- Bevel gear that drives the wheel axle of a floor robot from an upright shaft.
- Datum: where the two axes cross at 90°; distances run along the axle.
- Mate: 24 teeth, module 0.8, 20°, face 3.6, in acetal. The axle must turn 1.6 times as fast.
- Axle: a collar 4.8 across, from 6.3 to 7.2, is the stop. Behind it the seat is 3.5 across up to 12.7, with a straight knurl of 3.6. The gear comes on from the far end, over a knurl of 3.1.
- A housing wall stands at 13.5 and must not be rubbed.
- Torque 33 mN m running, 100 stalled; 124 rpm, greased, some floor dust.
- 100,000 wanted each year.

A step-up of 1.6 from 24 teeth gives 15. At stall the tooth force is 100 mN m / 5.05 mm = 20 N. Over the 3.6 face that bends the teeth to roughly 27 MPa, and to a third of that when running. PA6 takes this and runs well against the acetal mate. The gear is moulded in one shot.

The bore is 3.42, a press fit on the 3.5 seat that still slides freely over the 3.1 knurl. The seat's own knurl, 0.18 over the bore, bites into it and carries the torque. It grips over 5.2 mm, behind a lead-in of 0.3. A shallow recess, 5.2 across, takes the collar at 7.2, so pressing the gear home sets its mesh.

Behind the teeth a hub 6.5 across keeps 1.5 mm of wall around the press fit. It ends at 12.7, which leaves 0.8 to the housing wall and room for the gate's stub on that face.

CAD program (CadQuery, mm):

```python
"""Axle gear. The two axes cross at the origin; the brief's distances along the axle run toward -z."""

import math
import cadquery as cq

DRAFT = 1.0
RIB_DRAFT = 0.6
KNURL_GRIP = 0.08
LEAD_IN = 0.3
SEAT_D = 3.5
SEAT_Y = 7.2
SEAT_END = 12.7
COLLAR_D = 4.8
BACKLASH = 0.12
BEVEL_MODULE, TURRET_TEETH, AXLE_TEETH = 0.8, 24, 15


def lean(height, angle=DRAFT):
    return abs(height) * math.tan(math.radians(angle))


def polar(radius, angle):
    return (radius * math.cos(math.radians(angle)), radius * math.sin(math.radians(angle)))


def turned(*profile):
    """A profile of (radius, height) revolved about z."""
    return cq.Workplane("XZ").polyline(profile).close().revolve(360, (0, 0, 0), (0, 1, 0))


def post(d, root, tip, angle=RIB_DRAFT):
    """A round post or core pin, d across at its tip."""
    return turned((0, root), (d / 2 + lean(tip - root, angle), root), (d / 2, tip), (0, tip))


def bore(d, mouth, end, lead=LEAD_IN):
    """A cored hole with a lead-in at its mouth."""
    way = math.copysign(lead, end - mouth)
    return turned((0, mouth), (d / 2 + lead, mouth), (d / 2, mouth + way), (d / 2, end), (0, end))


def half_tooth(teeth, module, shift, radius):
    """Half the angle that a tooth takes at this radius, in degrees."""
    alpha, pitch = math.radians(20), module * teeth / 2
    roll = math.acos(min(pitch * math.cos(alpha) / radius, 1))
    thick = module * (math.pi / 2 + 2 * shift * math.tan(alpha)) - BACKLASH / 2
    return math.degrees(thick / (2 * pitch) + math.tan(alpha) - alpha - math.tan(roll) + roll)


def bevel(teeth, mate, module, face, back):
    """A straight bevel gear under its apex at the origin, with a tooth on +x and its back at z = -back."""
    radius, depth = module * teeth / 2, module * mate / 2
    cone = math.hypot(radius, depth)
    sin, cos, toe = radius / cone, depth / cone, 1 - face / cone
    heel = lambda h: (radius + h * module * cos, h * module * sin - depth)
    tip, dish = heel(0.9), heel(-1.35)

    def gap(z):
        side = [
            (
                heel(h)[0] * z / heel(h)[1],
                180 / teeth - half_tooth(teeth / cos, module, 0, radius / cos + h * module) / cos,
            )
            for h in (-1.2, -0.2, 0.4, 1)
        ]
        crest = (heel(1.5)[0] * z / heel(1.5)[1], 0)
        return [(*p, z) for p in (*[polar(r, -a) for r, a in side], crest, *[polar(r, a) for r, a in side[::-1]])]

    small, large = gap(tip[1] * toe * 0.9), gap(-back - 0.2)
    flanks = [(small[k - 1], small[k], large[k], large[k - 1]) for k in range(len(small))]
    faces = [cq.Face.makeFromWires(cq.Wire.makePolygon(corners, close=True)) for corners in (small, large, *flanks)]
    cutter = cq.Solid.makeSolid(cq.Shell.makeShell(faces))

    blank = turned(
        (0, -back),
        (tip[0] + lean(back + tip[1]), -back),
        tip,
        (tip[0] * toe, tip[1] * toe),
        (dish[0] * toe, dish[1] * toe),
        (0, dish[1] * toe),
    )
    gaps = cq.Workplane("XY").polarArray(0, 180 / teeth, 360, teeth).eachpoint(lambda loc: cutter.moved(loc))
    return blank.cut(gaps)


back, end = BEVEL_MODULE * TURRET_TEETH / 2 + 0.8, SEAT_END  # the gate on the hub's end keeps clear of the housing wall: the hubs of the wheels on the axle take the thrust

result = (
    bevel(AXLE_TEETH, TURRET_TEETH, BEVEL_MODULE, 3.6, back)
    .union(post(SEAT_D + 3, -back, -end))
    .cut(post(COLLAR_D + 0.4, 0, -SEAT_Y, 2))
    .cut(bore(SEAT_D - KNURL_GRIP, -SEAT_Y, -end))
)
```
